This shaft turns the operator's pull into drill feed.

Datum: the quill's axis, which the shaft crosses at right angles. The quill is 40 mm thick and has a rack of module 1.5, 20°, whose pitch line is 10.95 mm from your axis. The stroke is 60 mm and must take less than one turn.

In front, the iron head has a 25 mm bore out to a face at 37 mm. Behind, a 14 mm bore runs from 13 to 37 mm. Outside the front face sits a handle hub, bored 16 mm and 25 mm deep, with a 5 mm cross pin 12 mm from its back. Its handles end in knobs 153 mm from your axis and 138 mm in front of the datum. Outside the rear face a spiral spring, 0.6 x 14 mm, starts 3.5 mm out. Its cap is 22 mm high with a 12.2 mm hole, held by two M12 x 1.5 nuts 6 mm high.

The rack takes 1,000 N. Light oil. 10,000 a year.

Fourteen teeth give a pitch radius of 10.5 mm, so 60 mm takes 327°. So few teeth would be undercut; shifting the profile by 0.3 prevents that and suits the 10.95 mm distance. The tips measure 24.9 mm, so the pinion slides in through the 25 mm bore.

Pinion and shaft are one piece of C45, turned and then hobbed. A 17.5 mm neck beside the teeth, 12 mm long, lets a hob of up to 40 mm run out. One of 50 mm needs 12.6 mm and must stop 1 mm short of the teeth's front end, or it nicks the journal. At the pinion's tips the quill reaches to 0.5 mm from that end, but what the hob leaves there is under 0.01 mm. The teeth are 22 mm long. The round quill offers about 15 mm at the pitch line, which makes some 135 MPa in bending.

At 20° the teeth push the shaft with 1,064 N, of which the 14 mm tail carries about 580 N. The pull at the knob, some 69 N, levers another 135 N onto it. That makes 715 N over 24 mm of bore, or 2.1 MPa, so plain iron bores serve as bearings.

The front seat is cross-drilled 5 mm for the hub's pin. The tail ends in M12 x 1.5, and a 1 mm slit along it takes the spring's inner end.

CAD program (build123d, mm):

```python
"""Pinion shaft. Along z toward the handles, from the middle of its teeth; the tail is slit for the spring"""

from math import acos, cos, degrees, dist, pi, radians, sin, tan
from build123d import *

X, Y, Z = Vector(1, 0, 0), Vector(0, 1, 0), Vector(0, 0, 1)
CUT, ON_BASE = Mode.SUBTRACT, (Align.CENTER, Align.CENTER, Align.MIN)
PLAY = 0.05
END_PLAY = 0.1
CHAMFER = 1
LEAD_IN = 0.5
CENTRE_HOLE = 4
CENTRE_DEPTH = CENTRE_HOLE / 2 / tan(radians(30))
THREAD_RELIEF = (2.3, 3)
NUT = {3: 2.4, 4: 3.2, 5: 4.7, 8: 6.8, 10: 8.4, 12: 6, 16: 5, 20: 8}  # M12 and over are thin nuts
MODULE, PRESSURE_ANGLE = 1.5, 20  # of the quill's rack and this pinion
PINION_TEETH = 14
PINION_SHIFT = 0.3
PINION_W = 22
PINION_R = MODULE * PINION_TEETH / 2
FEED_FACE = 37
JOURNAL_D, JOURNAL_FROM, TAIL_D, HUB_SEAT, HUB_PIN, HUB_PIN_SIZE = 25, 23, 14, (16, 24), 12, (5, 30)
PINION_NECK = 17.5
TAIL_SLIT = 1
CAP_FACE = 37
CAP_H = 22
CAP_T = 1
TAIL_SHOULDER, TAIL_END = CAP_FACE + CAP_H - CAP_T - THREAD_RELIEF[1], CAP_FACE + CAP_H + 2 * NUT[12] + 2
SPIRAL_IN = 3.5


def polar(r, angle, z=0):
    return Vector(r * cos(radians(angle)), r * sin(radians(angle)), z)


def at(origin, way=Z, x_dir=None):
    """A place whose z axis points along way."""
    return Plane(origin, x_dir or (Y if abs(way.X) > 0.999 else X - way * way.X), way).location


def turned(profile, mode=Mode.ADD, r=0):
    """Revolves (radius, z) points about z; the corners off the axis may be rounded."""
    with BuildSketch(Plane.XZ) as half:
        Polygon(*profile, align=None)
        if r:
            fillet(half.vertices().filter_by(lambda corner: corner.X > 0), r)
    revolve(half.sketch, Axis.Z, mode=mode)


def shaft_profile(start, *steps, lead=LEAD_IN, edge=0):
    """The (radius, z) corners of a shaft; each step is a diameter and the z at which it ends. Lead chamfers its ends, edge its shoulders."""
    profile = [(0, start), (steps[0][0] / 2 - lead, start), (steps[0][0] / 2, start + lead)]
    for (d, z), (next_d, _) in zip(steps, steps[1:]):
        a, b, c = d / 2, next_d / 2, min(edge, abs(next_d - d) / 2)
        profile += [(a, z), (max(b - c, a), z), (b, z + c)] if b > a else [(a, z - c), (max(a - c, b), z), (b, z)]
    d, end = steps[-1]
    profile += [(d / 2, end - lead), (d / 2 - lead, end), (0, end)]
    return [p for k, p in enumerate(profile) if dist(p, profile[k - 1]) > 1e-6]


def stepped(start, *steps, **chamfers):
    turned(shaft_profile(start, *steps, **chamfers))


def neck(d, zs, r=0):
    """A groove round z, down to a diameter."""
    turned([(d / 2, zs[0]), (2 * d, zs[0]), (2 * d, zs[1]), (d / 2, zs[1])], CUT, r)


def boss(start, way, d, length, taper=0, mode=Mode.ADD):
    with BuildSketch(Plane(at(start, way))) as disc:
        Circle(d / 2)
    extrude(disc.sketch, length, taper=taper, mode=mode)


def drill(start, way, d, depth):
    boss(start, way, d, depth, mode=CUT)


def centre_hole(mouth, way):
    with Locations(at(mouth, way)):
        Cone(CENTRE_HOLE / 2, 0, CENTRE_DEPTH, align=ON_BASE, mode=CUT)


def block(xs, ys, zs, r=0, along=Axis.Z, mode=Mode.ADD):
    """A box between limits; its edges along one axis (or all, with None) are rounded."""
    with BuildPart() as box:
        with Locations((sum(xs) / 2, sum(ys) / 2, sum(zs) / 2)):
            Box(*(abs(b - a) for a, b in (xs, ys, zs)))
        if r:
            fillet(box.edges().filter_by(along) if along else box.edges(), r)
    add(box.part, mode=mode)


def wide(width, middle=0):
    return (middle - width / 2, middle + width / 2)


def gear_outline(teeth, pitch_r, shift=0, backlash=0.1):
    """Involute teeth; one points along +x."""
    angle = radians(PRESSURE_ANGLE)
    base, root, tip = pitch_r * cos(angle), pitch_r - (1.25 - shift) * MODULE, pitch_r + (1 + shift) * MODULE
    half = pi / (2 * teeth) + (shift * MODULE * tan(angle) - backlash / 2) / pitch_r + tan(angle) - angle
    radii = [base + (tip - base) * (k / 5) ** 2 for k in range(6)]
    flank = [(r, degrees(half - tan(acos(base / r)) + acos(base / r))) for r in radii]
    with BuildSketch() as outline:
        with BuildLine():
            for k in range(teeth):
                mid, foot = 360 * k / teeth, flank[0][1]
                for side in (-1, 1):
                    Line(polar(root, mid + side * foot), polar(base, mid + side * foot))
                    Spline(*[polar(r, mid + side * a) for r, a in flank])
                ThreePointArc(*[polar(tip, mid + side * flank[-1][1]) for side in (-1, 0, 1)])
                ThreePointArc(polar(root, mid + foot), polar(root, mid + 180 / teeth), polar(root, mid + 360 / teeth - foot))
        make_face()
    return outline.sketch


def pinion_steps():
    """Thread, tail, the blank of teeth and journal, and the hub's seat."""
    return [(12, -TAIL_SHOULDER), (TAIL_D - PLAY, -PINION_W / 2), (JOURNAL_D - PLAY, FEED_FACE + END_PLAY), (HUB_SEAT[0] - PLAY, FEED_FACE + HUB_SEAT[1])]


with BuildPart() as shaft:
    stepped(-TAIL_END, *pinion_steps(), lead=CHAMFER)
    neck(PINION_NECK, (-PINION_W / 2, JOURNAL_FROM))
    neck(12 - THREAD_RELIEF[0], (-TAIL_SHOULDER - THREAD_RELIEF[1], -TAIL_SHOULDER))
    extrude(gear_outline(PINION_TEETH, PINION_R, PINION_SHIFT), PINION_W / 2, both=True)
    centre_hole(-Z * TAIL_END, Z)
    block(wide(TAIL_D), wide(TAIL_SLIT), (-TAIL_END, -CAP_FACE - SPIRAL_IN), mode=CUT)
    drill((-HUB_SEAT[0], 0, FEED_FACE + END_PLAY + HUB_PIN), X, HUB_PIN_SIZE[0], 2 * HUB_SEAT[0])

result = shaft.part
```
